- Job: the main frame of a 58 g ducted quadcopter. It guards four propellers and ties motors, boards and battery holder together.
- Datum: centre of the craft, on the frame's underside (z = 0).
- Propellers: 40 mm diameter, axes at (±26.5, ±26.5), tips at z = 2.3 to 3.8.
- Motor carriers: three sprung tongues each, 120 degrees apart, one pointing away from the centre. They are pushed up from below and press inward at 22.8 mm radius. Neck 3.1 wide and 1 thick; head 4.3 wide, its underside at z = 2.4; 6 mm wide ears stop at z = 0.
- Stack: 2 mm screws 18.0 mm from the centre, on the x and y axes. The battery holder's feet press from below, within 5 mm of each screw; spacers stand at z = 3.
- A 0.5 g capacitor is glued at the rear middle, 37 mm out.
- Load: in a 200 g flat stop each carrier pulls down with 8.6 N.
- Room: 110 mm square.
- 100 a year.

Four closed rings guard the blades. Their 21.9 mm inner radius leaves 1.9 mm at the tips, and 5 mm of height covers them. I print the frame in PETG with its underside on the bed, so the strands run round the rings, two to each 0.9 mm wall. No mould pays at 100 a year.

Two upright webs tie each pair of rings, 10 or 11.7 mm apart, so a bridge resists bending in the frame's plane as a couple. Floors 2.2 mm thick carry the screw bosses, which rise to 3 mm.

Each carrier tongue gets a closed eye outside the ring. Two ramps lead the head over 0.6 mm ledges, and a 3.3 mm gap between them takes the neck. An outer bar stops the arm after 0.9 mm of spread. In the flat stop each head puts 2.9 N on 2 x 0.5 x 0.6 mm of ledge, about 5 MPa. The frame measures 98.6 mm square.

The part in CadQuery (millimetres):

```python
"""Duct frame."""

import math
import cadquery as cq

MOTOR_XY = 26.5
STACK_PITCH = 25.5  # whoop board pattern, 25.5 x 25.5, M2
POST_OUT = STACK_PITCH / math.sqrt(2)
POSTS = [(0, -POST_OUT), (POST_OUT, 0), (0, POST_OUT), (-POST_OUT, 0)]
LEAD_IN = 0.3
DUCT_R, DUCT_WALL, DUCT_H = 22.8, 0.9, 5
SIDE_WEBS, END_WEBS = (24, 35.7), (27, 37)  # inner and outer web of each bridge, from the middle
WEB_BLEND = 3
RIB_W, RIB_H, RIB_FROM, RIB_TO = 0.9, 1, 22, 68
POST_D, BOSS_H = 5.5, 3
POST_HOLE, FLOOR_IN = 2.4, 18
EYE_W, EYE_H = 6.4, 2.2
LEDGE_GAP, LEDGE_T, LEDGE_RAMP_H, EYE_PLAY = 3.3, 0.6, 1.4, 0.3  # inside each eye
DOUBLER_W, DOUBLER_FROM, DOUBLER_TO = 1.5, 81, 96
ARMS = 3
TONGUE_T = 1
ROTORS = {  # side, end, hand (1 turns anticlockwise from above), angle of the blades, angle of the spokes
    "rear right": (-1, 1, -1, 91, 0), "front right": (-1, -1, 1, 4, -17),
    "rear left": (1, 1, 1, 48, 26), "front left": (1, -1, -1, 112, -8)}
BOTTOM = (True, True, False)
OUTWARD = (False, True, False)


def motor_places(z=0):
    """Each motor's axis, with x pointing away from the middle of the craft."""
    return [
        cq.Location(
            cq.Vector(side * MOTOR_XY, end * MOTOR_XY, z),
            cq.Vector(0, 0, 1),
            math.degrees(math.atan2(end, side)),
        )
        for side, end, *_ in ROTORS.values()
    ]


ducts = motor_places()
half = DUCT_WALL / 2
ledge = DUCT_R + LEDGE_T
bar = ledge + TONGUE_T + EYE_PLAY

# The way of a motor carrier's tongue: the head rides up two ramps, then springs back over the ledges with its neck between them
way = (
    cq.Workplane("XZ")
    .polyline([
        (DUCT_R, 0), (bar + LEAD_IN, 0), (bar, LEAD_IN), (bar, EYE_H - LEAD_IN),
        (bar + LEAD_IN, EYE_H), (ledge, EYE_H), (ledge, LEDGE_RAMP_H),
    ])
    .close()
    .extrude(EYE_W / 2 - DUCT_WALL, both=True)
    .union(
        cq.Workplane("XY")
        .box(LEDGE_T, LEDGE_GAP, EYE_H, centered=OUTWARD)
        .translate((DUCT_R, 0, 0))
    )
)

# Four rings, tied by two webs in each bridge
discs = (
    cq.Workplane("XY")
    .rarray(2 * MOTOR_XY, 2 * MOTOR_XY, 2, 2)
    .circle(DUCT_R)
    .extrude(DUCT_H)
)
voids = (
    cq.Workplane("XY")
    .rect(2 * (SIDE_WEBS[0] - half), 2 * (END_WEBS[0] - half))
    .extrude(DUCT_H)
    .rarray(sum(SIDE_WEBS), 1, 2, 1)
    .rect(SIDE_WEBS[1] - SIDE_WEBS[0] - DUCT_WALL, MOTOR_XY)
    .extrude(DUCT_H)
    .rarray(1, sum(END_WEBS), 1, 2)
    .rect(MOTOR_XY, END_WEBS[1] - END_WEBS[0] - DUCT_WALL)
    .extrude(DUCT_H)
    .cut(discs)
)
frame = (
    discs
    .union(cq.Workplane("XY").box(2 * (SIDE_WEBS[1] + half), 2 * MOTOR_XY, DUCT_H, centered=BOTTOM))
    .union(cq.Workplane("XY").box(2 * MOTOR_XY, 2 * (END_WEBS[1] + half), DUCT_H, centered=BOTTOM))
    .edges("|Z")
    .filter(lambda e: min(abs(e.Center().x), abs(e.Center().y)) < MOTOR_XY / 2)
    .fillet(WEB_BLEND)
    .cut(voids)
)

# Foot ribs that run out of the bridges along the rings, and doublers where the rings leave the floors
for width, height, first, last in ((RIB_W, RIB_H, RIB_FROM, RIB_TO), (DOUBLER_W, EYE_H, DOUBLER_FROM, DOUBLER_TO)):
    rib = (
        cq.Workplane("XZ")
        .moveTo(DUCT_R, height / 2)
        .rect(2 * width, height)
        .revolve(last - first, (0, 0, 0), (0, 1, 0))
        .rotate((0, 0, 0), (0, 0, 1), 45 + first)
    )
    ribs = rib.mirror("XZ", union=True)
    for duct in ducts:
        frame = frame.union(cq.Workplane(obj=ribs.val().moved(duct)))

# Floors and bosses of the stack posts
frame = (
    frame
    .union(
        cq.Workplane("XY")
        .rarray(FLOOR_IN + SIDE_WEBS[0], 1, 2, 1)
        .rect(SIDE_WEBS[0] - FLOOR_IN, MOTOR_XY / 2)
        .extrude(EYE_H)
    )
    .union(
        cq.Workplane("XY")
        .rarray(1, FLOOR_IN + END_WEBS[0], 1, 2)
        .rect(MOTOR_XY / 2, END_WEBS[0] - FLOOR_IN)
        .extrude(EYE_H)
    )
    .union(cq.Workplane("XY").pushPoints(POSTS).circle(POST_D / 2).extrude(BOSS_H))
    .copyWorkplane(cq.Workplane("YX"))
    .pushPoints(POSTS)
    .cskHole(POST_HOLE, POST_HOLE + 2 * LEAD_IN, 90)
)

eye = (
    cq.Workplane("XY")
    .box(bar - DUCT_R + 2 * DUCT_WALL, EYE_W, EYE_H, centered=OUTWARD)
    .translate((DUCT_R - DUCT_WALL, 0, 0))
)
for duct in ducts:
    for arm in range(ARMS):
        place = duct * cq.Location(cq.Vector(0, 0, 0), cq.Vector(0, 0, 1), arm * 360 / ARMS)
        frame = (
            frame
            .union(cq.Workplane(obj=eye.val().moved(place)))
            .cut(cq.Workplane(obj=way.val().moved(place)))
        )

# Bores
frame = frame.cut(
    cq.Workplane("XY")
    .rarray(2 * MOTOR_XY, 2 * MOTOR_XY, 2, 2)
    .circle(DUCT_R - DUCT_WALL)
    .extrude(DUCT_H)
)

result = frame
```
